The hub of a truck's load wheel joins a bought press-on tyre to two sealed bearings; 200 are needed a year. The tyre is 254 mm in diameter and 114 mm wide, and its steel band needs a rim of 190 mm with 0.25 mm of oversize. The bearings are 6209 (85 mm outside, 19 mm wide) and begin 5 and 62 mm from the hub's inner face. Outside, a cap of 125 mm diameter and 10 mm thickness holds the outer bearing with a spigot. Three M6 screws on a 102 mm circle fasten it, and it must not stand out beyond the tyre. The wheel carries up to 18.4 kN and rolls over dock joints at -25 °C.

The hub is squeezed by the tyre's band outside, stretched by the bearings inside, and knocked at every joint in the floor. Ductile iron bears such shocks better than grey iron and turns well, so the hub is turned from a solid blank.

Its rim is 190.25 mm, with 2 mm chamfers to start the tyre. The bearing bore is 85.00 mm, which the tyre closes to 84.98 mm: 0.02 mm tight, because the outer rings turn under the load. It runs through from the outer side at one size, so both seats are cut in one setting and stay in line. A lip of 76 mm bore at the inner end stops the first bearing.

The tyre goes on before the bearings. Its band, 6 mm thick and stretched by 0.25 mm, presses on the rim with about 15 MPa and closes the bore by 0.019 mm. A bore turned to 84.98 mm would end 0.039 mm tight. The outer rings would then take about 0.03 mm from the bearings' clearance, and a 6209 of normal clearance has only 0.006 to 0.023 mm: it would run preloaded and hot. At 0.02 mm tight they still take about 0.015 mm, so whoever orders the bearings is asked for C3 clearance. That is 0.018 to 0.036 mm, and leaves 0.003 to 0.021 mm.

The face for the cap is sunk 10 mm, which brings the cap flush with the tyre. Three M6 threads, 13 mm deep, hold it. The body between bore and rim is left solid: it is heavier than a spoked hub, but needs no casting pattern and sits low in the truck.

The model, in build123d:

```python
"""Load hub."""

import math
from functools import cache
from build123d import *

LOAD_WHEEL_W = 114
LOAD_HUB_D = 190
B6209 = (45, 85, 19)
TYRE_FIT = 0.25  # the tyre's squeeze also closes the bearing seats by 0.02, which makes them tight
LOAD_BEARINGS = (5, 62)  # from the hub's inner face
HUB_FACE = 104
HUB_CAP_CIRCLE = 51
PITCH = {3: 0.5, 4: 0.7, 5: 0.8, 6: 1, 8: 1.25, 10: 1.5, 12: 1.75, 16: 2}
CUT = Mode.SUBTRACT
REAR = (1, 0, 0)
RIGHT = (0, 1, 0)
LEFT = (0, -1, 0)


def plan(z=0):
    """Seen from above: x, y. Extrudes upward."""
    return Plane.XY.offset(z)


def side(y=0):
    """Seen from the left: x, z. Extrudes toward -y."""
    return Plane((0, y, 0), REAR, LEFT)


def aim(point, way, x_way=None):
    """A place whose z points along way."""
    return Plane(point, x_way or (RIGHT if abs(way[0]) > 0.9 else REAR), way).location


def on_z(z, points, s=1):
    return [aim((x, y, z), (0, 0, s)) for x, y in points]


def ring(r, n, start=0, u=0, v=0):
    return [(u + r * math.cos(math.radians(start + 360 * k / n)), v + r * math.sin(math.radians(start + 360 * k / n))) for k in range(n)]


def shape(plane, points):
    """A face through corners (u, v) or (u, v, radius)."""
    at = [Vector(p[0], p[1]) for p in points]
    if sum(a.cross(b).Z for a, b in zip(at, at[1:] + at[:1])) < 0:
        return shape(plane, list(points)[::-1])
    turns = []
    for k, (p, corner) in enumerate(zip(at, points)):
        a, b, r = (at[k - 1] - p).normalized(), (at[(k + 1) % len(at)] - p).normalized(), corner[2] if len(corner) > 2 else 0
        half = math.radians(a.get_angle(b)) / 2
        turns.append((p + a * r / math.tan(half), p + (a + b).normalized() * (r / math.sin(half) - r), p + b * r / math.tan(half)) if r else (p,))
    edges = []
    for turn, following in zip(turns, turns[1:] + turns[:1]):
        edges += [Edge.make_three_point_arc(*turn)] if len(turn) > 1 else []
        edges += [Edge.make_line(turn[-1], following[0])] if (turn[-1] - following[0]).length > 1e-6 else []
    return plane * Face(Wire(edges))


def disc(plane, d, u=0, v=0):
    return plane * Face(Wire.make_circle(d / 2, Plane((u, v, 0))))


def turned(profile, mode=Mode.ADD, at=Location()):
    """Revolves (radius, z) about the z axis of at."""
    revolve(at * shape(side(), profile), Axis(at), mode=mode)


def studs(places, d, height, mode=Mode.ADD):
    extrude([place * disc(plan(min(height, 0)), d) for place in places], abs(height), mode=mode)


def drill(places, d, depth):
    """Holes from each place down its z axis."""
    studs(places, d, -depth, CUT)


def blind(places, d, depth):
    """Drilled holes that end in the drill's point."""
    for place in places:
        turned([(0, 0), (d / 2, 0), (d / 2, -depth), (0, -depth - 0.3 * d)], CUT, place)


def tap(places, d, depth, pitch=None):
    """Blind threads, drilled two and a half pitches deeper."""
    pitch = pitch or PITCH[d]
    drill(places, d, depth)
    blind(places, d - pitch, depth + 2.5 * pitch)


@cache
def make_load_hub():
    with BuildPart() as p:
        r, seat = (LOAD_HUB_D + TYRE_FIT) / 2, B6209[1] / 2
        turned([(38, 0), (r - 2, 0), (r, 2), (r, LOAD_WHEEL_W - 2), (r - 2, LOAD_WHEEL_W), (88, LOAD_WHEEL_W), (78, HUB_FACE), (seat + 1, HUB_FACE), (seat, HUB_FACE - 1), (seat, LOAD_BEARINGS[0]), (38, LOAD_BEARINGS[0])])
        tap(on_z(HUB_FACE, ring(HUB_CAP_CIRCLE, 3)), 6, 13)
    return p.part


result = make_load_hub()
```
